A robot's rubber track is tightened by drawing its rear axle back, and this part links the axle to the screw that does it. The axle's M5 stud slides 4 mm either way in a slot, and its nut clamps the part to a flat face. From the stud's mid-position on that face, the side plate's rear edge lies 16 mm to the rear and 4 to 6 mm outboard. An M3 × 16 screw must bear on that edge, 5.5 mm outboard. The track's ribs sweep a 20 mm radius round the axle, from 9 mm outboard on. The pull reaches 114 N. Twenty a year, in wet soil.

The screw pushes beside the line of the axle, so the part is an angle: one leg under the nut, one tab behind the plate. It is cut from 2 mm 5052-H32 and bent once.

The tab's inner face stands 23 mm behind the axle. That clears the ribs by 3 mm, and with the axle fully forward it is still 3 mm behind the plate's edge. A 4.2 hole in the tab takes a self-clinching M3 nut, since 2 mm of sheet is too thin to tap. At 5.5 mm out, the nut's rim just clears the bend. The hole's edge is only 1.4 mm from the bend, which would pull it oval, so this hole is drilled after bending and the nut pressed in last.

The leg is 12 wide. The offset pull bends it with 114 N × 6.5 mm = 740 N mm, or about 93 MPa on 12 × 2 mm, half of what the alloy bears. A 5.3 hole fits over the stud.

The model, in CadQuery:

```python
"""Tension bracket. Hooks on the rear axle."""

import cadquery as cq

SHEET = 2  # every plate and bracket
BEND_R = 2
CLEAR = {2.5: 2.9, 3: 3.4, 4: 4.5, 5: 5.3, 8: 8.4}  # clearance holes by thread
CLINCH_HOLE = 4.2  # self-clinching nut M3
DOUBLER_T = 4
TENSION_W, TENSION_NOSE, TENSION_TAIL, TENSION_TAB = 12, 7, 24, 11
JACK_Z = -DOUBLER_T - 1.5

inside = TENSION_TAIL - SHEET / 2
outside = TENSION_TAIL + SHEET / 2
bend_x = inside - BEND_R

bracket = (
    cq.Workplane("XZ")
    .moveTo(-TENSION_NOSE, 0)
    .lineTo(bend_x, 0)
    .tangentArcPoint((inside, -BEND_R), relative=False)
    .lineTo(inside, -TENSION_TAB)
    .lineTo(outside, -TENSION_TAB)
    .lineTo(outside, -BEND_R)
    .tangentArcPoint((bend_x, SHEET), relative=False)
    .lineTo(-TENSION_NOSE, SHEET)
    .close()
    .extrude(TENSION_W / 2, both=True)
)
bracket = bracket.faces("<X").edges("|Z").fillet(4)
bracket = bracket.faces("<Z").edges("|X").fillet(2)

axle_hole = cq.Workplane("XY").circle(CLEAR[5] / 2).extrude(SHEET)
clinch_hole = (
    cq.Workplane("YZ", origin=(TENSION_TAIL, 0, JACK_Z))
    .circle(CLINCH_HOLE / 2)
    .extrude(SHEET / 2, both=True)
)

result = bracket.cut(axle_hole).cut(clinch_hole)
```
